Three M4 screws in a row, 14 mm apart, hold each side of a drone's two plastic covers, and their 7.6 mm heads need something between them and the cover. The cover's wall is only 1.5 mm thick, varies from forming, and has 5.5 mm holes that would let rain in; the screws come out at every service, and 480 of these parts are needed a year.

One strip under all three heads does the work of three washers and can't be dropped one by one. It is cut from 2 mm EPDM sheet, a rubber that stands sun and rain.

Rubber follows the uneven wall, so it seals round the 5.5 mm holes and spreads each head's pressure over more of the thin plastic. A metal strip would touch only at the high spots and leak between them.

The holes are 4.5 mm, smaller than those in the cover, so rubber covers the gap round each screw. At 18 × 44 mm the strip leaves 8 mm from the end screws' centres to its ends and 9 mm to its sides, so the heads lie well inside. Corners of 3 mm radius are less likely to lift and peel.

The model, in CadQuery:

```python
"""Canopy strip. Hard rubber: it seals the screws' holes, and keeps their heads off the thin, uneven wall."""

import cadquery as cq

CLEAR = {3: 3.4, 4: 4.5, 5: 5.5, 6: 6.6, 8: 8.5}
TRAY_Z = 504
STRIP, STRIP_AT, STRIP_PITCH = (18, 44, 2), (298, 531), 14  # the dark strip with three screws on each side of a canopy; y and z
CHEEK_SCREWS = [(STRIP_AT[0], STRIP_AT[1] - TRAY_Z + n * STRIP_PITCH) for n in (-1, 0, 1)]

strip = cq.Workplane("XY").box(*STRIP, centered=(True, True, False)).edges("|Z").fillet(3)
holes = (
    cq.Workplane("XY")
    .rarray(1, STRIP_PITCH, 1, len(CHEEK_SCREWS))
    .circle(CLEAR[4] / 2)
    .extrude(STRIP[2])
)

result = strip.cut(holes)
```
